A bundle of motor wires, sensor cables and an air hose, about 11 mm thick, follows our wafer stage and must not tug at its plugs. Design the support that holds it.

Datum is the top face of the stage's aluminium lift body, with x to the right and y to the rear of the stage's axis. That face has M3 threads at x ±13, y 70.5, and between them an M4 cap screw, head 7 mm, at 0/70. The plugs sit 41 mm lower, at y 92 to 94 and x −22, 4 and 27. The bundle arrives from the left and should be held near −54/91, running along x.

Two motor plates lie on the same face. The left one has corners at −12.5/56.5, −27.5/71.5 and −71.5/71.5, the right one at 12.3/56.3 and 27.3/71.3. Both shift by a millimetre when the drives are set.

Expect a pull of 5 N in any direction, in dry nitrogen. Yearly need: 100.

The bundle has to be held beside and behind the lift body, level with its top, so a flat arm is enough. It is laser-cut from 1.5 mm stainless 304 and needs no bend and no coating. Tumbling takes off the edges that would cut a cable.

Two M3 screws hold its foot. A notch 10 mm wide goes round the M4 head with 1.5 mm to spare, so that screw can be turned with the arm in place. The foot and the arm's front edge keep about 2.5 mm from the motor plates, more than the millimetre by which those shift.

The arm narrows to 7 mm where it leaves the foot, 28 mm from the bundle. With 5 N upward, 5 × 28 / (7 × 1.5² / 6) = 53 MPa, which 304 bears easily.

At its end, two slots of 4.5 × 2 mm lie 9 mm apart across the bundle. A cable tie through them holds it down, and its branches drop from there to the plugs with slack.

The part in FreeCAD (millimetres):

```python
"""Cable bridge. On the Z body's rear arm: it holds the umbilical above the forcer board's plugs"""

import FreeCAD as App
import Part
from FreeCAD import Vector


def grid(xs, ys, zs=(0,)):
    return [(x, y, z) for x in xs for y in ys for z in zs]


def span(size, middle=0):
    return (middle - size / 2, middle + size / 2)


CLEAR = {3: 3.4, 4: 4.5, 5: 5.5, 6: 6.6, 8: 9, 10: 11}
BRACKET_T = 1.5  # stainless sheet of the small brackets
TIE_SLOT = (4.5, 2)
BRIDGE_SCREWS, BRIDGE_TIE = grid(span(26), [70.5]), (-54, 91)


def round_upright(shape, r):
    """Round the edges of a straight-sided shape that run along z."""
    edges = [e for e in shape.Edges if abs(e.tangentAt(e.FirstParameter).z) > 0.99]
    return shape.makeFillet(r, edges)


def block(xs, ys, zs, r=0):
    """A box between limits, its edges along z rounded."""
    box = Part.makeBox(xs[1] - xs[0], ys[1] - ys[0], zs[1] - zs[0], Vector(xs[0], ys[0], zs[0]))
    return round_upright(box, r) if r else box


def holes(d, points, depth):
    return [Part.makeCylinder(d / 2, depth, Vector(*p)) for p in points]


def prism(outline, length, r=0):
    points = [Vector(px, py, 0) for px, py in outline]
    solid = Part.Face(Part.makePolygon(points + points[:1])).extrude(Vector(0, 0, length))
    return round_upright(solid, r) if r else solid


def tie_slots(places, apart):
    """Two slots for a cable tie round a bundle that runs along x through each place."""
    return [
        block(span(TIE_SLOT[0], px), span(TIE_SLOT[1], middle), span(4 * BRACKET_T), 0.8)
        for px, py in places
        for middle in span(apart, py)
    ]


x, y = BRIDGE_TIE
bridge = prism([(-19, 66.5), (-5, 66.5), (-5, 75), (5, 75), (5, 66.5), (19, 66.5), (19, 81), (x + 16, 81), (x + 7, y), (x + 7, y + 10), (x - 7, y + 10), (x - 7, 74), (-26, 74)], BRACKET_T, r=1.5)
for tool in holes(CLEAR[3], BRIDGE_SCREWS, BRACKET_T) + tie_slots([BRIDGE_TIE], 9):
    bridge = bridge.cut(tool)

result = bridge
Part.show(result)
```
